- Keeps fingers off every live 230 V part on an electrics panel of 2 mm sheet. It may be opened only with a tool, from behind the panel.
- Datum: the middle of the mains inlet, on the panel's inner face. The inlet's body is 48 × 28 and stands 30 mm high.
- Earth stud at (−50, 0).
- Power supply: a box 41 mm high, whose lower edge lies at y = 35.5 and runs from x = −165 to 35. Its terminals lie in a ledge along that edge, 10 mm deep and 10.25 mm below the top, from x = −160 to 30; the mains ones are at x = −10 to 15.
- Leads between them bow up to 55 mm.
- Free room: x from −67 to 45, and y from −35 up.
- Dry, indoors; ten a year.

A folded metal cover would itself need earthing. I print this one in flame-retardant PA12, which insulates and needs no tool for ten pieces.

It is a box of 98 × 86 × 60 mm with 2.5 mm walls, open toward the panel. Inside it is 57.5 mm high, which clears the bowed leads. The upper side is cut out to the supply's outline with 0.5 mm of play. There the cover laps 18.5 mm over the supply, well past the 10 mm ledge. Where the ledge runs out through the side wall it leaves an opening under 11 mm square, which a 12 mm test finger can't pass.

Two solid posts, 10 mm across, take heat-set M4 inserts. One stands in a corner, the other at the opposite wall, just short of the supply. The screws come through the panel from behind, so nothing on the front can be undone, and the metal threads survive repeated opening.

The part in build123d (millimetres):

```python
"""Mains cover. Its origin is the middle of the box on the panel's inner face, at (-15, 11) from the middle of the inlet; z points away from the panel.
COVER_AT and the places in UNITS count from the panel's middle, where the inlet is at (150, -128)."""

from build123d import *

SIDES = (-1, 1)
CORNERS = [(i, j) for i in SIDES for j in SIDES]
UNITS = {"Servo driver": ((44, 70, 18), [(0, -28), (0, 18)], [(x, 85) for x in (-150, -100, -50, 0)]),  # size, screws, places
         "Set-up driver": ((70, 70, 18), [(-25, 0), (25, 0)], [(80, 85)]),
         "Shunt regulator": ((41, 94, 26), [(0, -35), (0, 30)], [(162, 100)]),
         "Power supply": ((200, 105, 41), [(i * 75, j * 30) for i, j in CORNERS], [(85, -40)]),
         "Contactor": ((45, 50, 34), [(0, -16), (0, 16)], [(60, -128), (12, -128)]),
         "Fuse block": ((70, 40, 26), [(-25, 0), (25, 0)], [(-50, -128)]),
         "Safety relay": ((90, 36, 34), [(-35, 0), (35, 0)], [(-138, -141)])}
COVER_AT, COVER_SIZE, COVER_WALL, COVER_BOLTS = (135, -117), (98, 86, 60), 2.5, [(-43, -37), (44, 17.5)]  # over all that is live
UP = (Align.CENTER, Align.CENTER, Align.MIN)

(length, width, high), (size, _, (place,)) = COVER_SIZE, UNITS["Power supply"]
with BuildPart() as cover:
    with BuildSketch():
        RectangleRounded(length, width, 4)
    extrude(amount=high)
    with BuildSketch():
        RectangleRounded(length - 2 * COVER_WALL, width - 2 * COVER_WALL, 4 - COVER_WALL)
        with Locations(*COVER_BOLTS):
            Circle(5, mode=Mode.SUBTRACT)
    extrude(amount=high - COVER_WALL, mode=Mode.SUBTRACT)
    with Locations(Vector(place) - Vector(COVER_AT)):  # it closes over the power supply's mains terminals
        Box(size[0] + 1, size[1] + 1, size[2] + 0.5, align=UP, mode=Mode.SUBTRACT)
    with Locations(*COVER_BOLTS):  # for heat-set inserts
        Cylinder(2.5, 10, align=UP, mode=Mode.SUBTRACT)

result = cover.part
```
